- Guards the soldered terminals of a small switch near the top of a robot's mast, where hands reach in to load the machine.
- Datum: the mast's top edge at its front face, on the head's middle plane; x right.
- Mast: 6 mm thick behind the datum. Its top is flat from x = −10 to 16.5 mm.
- Switch: on the mast's front face, from x = −12.4 to 7.4 mm, 6.4 mm deep. Its three terminals point up and end 2.35 mm below the datum, 3.2 mm ahead of it, at x = −10.5, −2.5 and 5.5 mm. Wires leave the last two upward.
- Moving head: its cover rises around this part. It leaves free x = ±19.4 mm and 12 mm ahead of the datum.
- No load but a touch of the hand; 24 V at most.
- One per robot, 200 a year.

Bare terminals only 2.35 mm below the guard call for an insulator, since a bent one could touch it. The cap is a flat plate of PA12, printed from nylon powder and tumbled. It needs no tool, which suits 200 a year.

It measures 32 × 15 mm and is 2 mm thick, as it only has to stand a touch. At the back it is flush with the mast. At the front it reaches 9 mm ahead of the mast's face, 2.6 mm past the switch, and still leaves 3 mm to the rising head cover. Sideways it runs from x = −17 to 15 mm, past both ends of the switch and at least 2.4 mm clear of the cover.

A slot of 12 × 6 mm lies over the two wired terminals, so their wires go straight up. It is too small for a finger. The unused terminal stays covered.

Two M3 screws, 19 mm apart, go down into the middle of the mast's 6 mm edge.

The model, in OpenSCAD:

```openscad
// Mast cap. Guards the terminals of the Z switch.
// The origin lies 41.5 mm ahead of the brief's datum, level with the mast's top; y points back and z up.

$fn = 96;

CLEAR_3 = 3.4;  // clearance hole for M3
SWITCH_T = 6.4;
MAST_Y = [41.5, 47.5];
MAST_CAP_T = 2;
MAST_TOP = [for (x = [-7.5, 11.5]) [x, (MAST_Y[0] + MAST_Y[1]) / 2]];
eps = 0.01;


module drill(places, d, depth) {
    for (p = places)
        translate([p[0], p[1], -eps])
            cylinder(d = d, h = depth + 2 * eps);
}


module slab(w, l, r, zs, centre = [0, 0]) {
    translate([centre[0], centre[1], zs[0]])
        linear_extrude(zs[1] - zs[0])
            offset(r = r)
                square([w - 2 * r, l - 2 * r], center = true);
}


difference() {
    slab(32, 15, 1.5, [0, MAST_CAP_T], [-1, MAST_Y[1] - 7.5]);
    slab(12, 6, 2, [-eps, MAST_CAP_T + eps], [1.5, MAST_Y[0] - SWITCH_T / 2]);  // for the wires
    drill(MAST_TOP, CLEAR_3, MAST_CAP_T);
}
```
